Three probe rods feel the melt ahead of a casting ladle. Their insulating block needs a firm seat on top of the ladle arm; design that seat.

Distances run along the arm from the cup's shaft; heights count from the arm's top.
- The arm is a steel tube with a 4 mm wall. Its top is 40 mm wide.
- The block is 70 long, 68 wide and 28 high, from 193 to 263 mm. It overhangs the arm's rear edge. Its two M6 screws stand at 218 and 254 mm, 3 mm behind the arm's middle, and reach 10.4 mm below the block.
- A chain cover wraps the arm and stands 1.75 mm above it, with screw heads on top. From 198 to 280 mm it is open, from 6 mm behind the arm's rear edge out through the cover's front rim, so that it slides off to the rear. The block must clear it.

Someone will knock a rod: take 100 N at its point, 115 mm beyond the cup's shaft. Hot air, some splashes. 300 a year.

Two things are missing on the bare tube: thread and height. Four millimetres of wall hold an M6 poorly, and the block would sit on the chain cover.

A piece of flat bar, 66 x 40 x 12 mm, gives both. The screws find 10.4 mm of thread in it, and the block's underside stands 10 mm above the cover. S355 welds to the arm without trouble.

The bar is as wide as the arm. It runs from 206 to 272 mm, 8 mm inside the cover's opening at each end, so the cover can still be slid off.

Both M6 threads go right through, 3 mm off the middle line. A knock of 100 N tips the block about the pad's front edge with 100 N x 321 mm = 32 N m. The rear screw then pulls with about 0.6 kN, which an M6 in steel holds easily.

Sawing to length, drilling and tapping are all it needs.

The part in CadQuery (millimetres):

```python
"""Electrode pad. The origin lies on the arm's top, midway across it and 239 mm from the cup's shaft; x runs away from the cup, y toward the arm's rear edge."""

import cadquery as cq

TUBE_LADLE_Z = 106
PAD_AT, PAD_SIZE = 239, (66, 40, 12)
BLOCK_AT, BLOCK_Z, BLOCK_SCREWS = 228, 92, [(-10, -11), (26, -11)]

PAD_SCREWS = [(BLOCK_AT + x - PAD_AT, TUBE_LADLE_Z - BLOCK_Z + y) for x, y in BLOCK_SCREWS]

pad = (
    cq.Workplane("XY")
    .box(*PAD_SIZE, centered=(True, True, False))
    .faces(">Z")
    .workplane(origin=(0, 0, PAD_SIZE[2]))
    .pushPoints(PAD_SCREWS)
    .hole(6)
)

result = pad
```
